Cover for the underside of a prosthetic forefoot that is tested on a bench. All positions are from the ankle axis, x forward and y to each side.

- The sole is flat and 3 mm above the ground. The cover is bonded on and must clear the ground by 1.5 mm or more, since load sensors carry all the weight.
- Sensor contacts at (52, ±41) have raised rims 22.4 mm across, to be left free.
- Lead slots behind them, x = 36 to 41 and y = ±36.5 to ±45.5, are to be covered as far as the rims allow.
- Four countersunk M3 screws at (42.7, ±17.9) and (53.6, ±19.4), heads 6.7 mm across, must stay reachable.
- Ahead of x = 62 the sole is open for two toes. Between them only a middle rib remains, at least 11 mm wide, to x = 91.
- The seam with the heel lies at about x = 33.
- Five needed yearly.

With 3 mm under the sole and 1.5 mm to keep free, 1 mm rubber sheet fits and leaves 2 mm. It is laser-cut, so the stepped outline and the holes come in one pass.

The rear band, x = 33 to 40, is 96 mm wide and covers the lead slots up to 0.8 mm from the rims, which begin at x = 40.8. The outline then steps in to 57 mm between the contacts, 1.3 mm clear of each rim. From x = 62 a strip 8 to 10 mm wide follows the rib to x = 89 and stays inside its edges.

Four 7.5 mm holes let a key and the 6.7 mm screw heads through, so the screws come out with the pad still bonded. Corners are rounded to 1.5 mm.

The part in CadQuery (millimetres):

```python
"""Forefoot pad."""

import cadquery as cq

SIDES = (-1, 1)  # right, left
PAD_T = 1
FORE_PAD = [(33, 48), (40, 48), (40, 33), (45, 28.5), (62, 28.5), (62, 4), (89, 5)]
PAD_HOLE = 7.5  # for a key to the four M3 screws, and for their heads
TOE_AT, SPLAY = (73, 33, 40), 7.5
MITRE_Y = -11
HOLDER_SCREWS = (-21, -32)
TOE = {
    s: cq.Location((TOE_AT[0], s * TOE_AT[1], TOE_AT[2]), (0, 0, 1), s * SPLAY)
    for s in SIDES
}


def both(half):
    """An outline that is symmetric about the x axis, from its left half."""
    return [*half, *((x, -y) for x, y in reversed(half) if y)]


def toe_plan(s, points):
    """Points of a toe's frame, in the foot's plan."""
    return [(TOE[s] * cq.Location((x, s * y, 0))).toTuple()[0][:2] for x, y in points]


result = (
    cq.Workplane("XY")
    .polyline(both(FORE_PAD))
    .close()
    .extrude(PAD_T)
    .edges("|Z")
    .fillet(1.5)
    .faces(">Z")
    .workplane(origin=(0, 0, 0))
    .pushPoints([p for s in SIDES for p in toe_plan(s, [(x, MITRE_Y) for x in HOLDER_SCREWS])])
    .hole(PAD_HOLE)
)
```
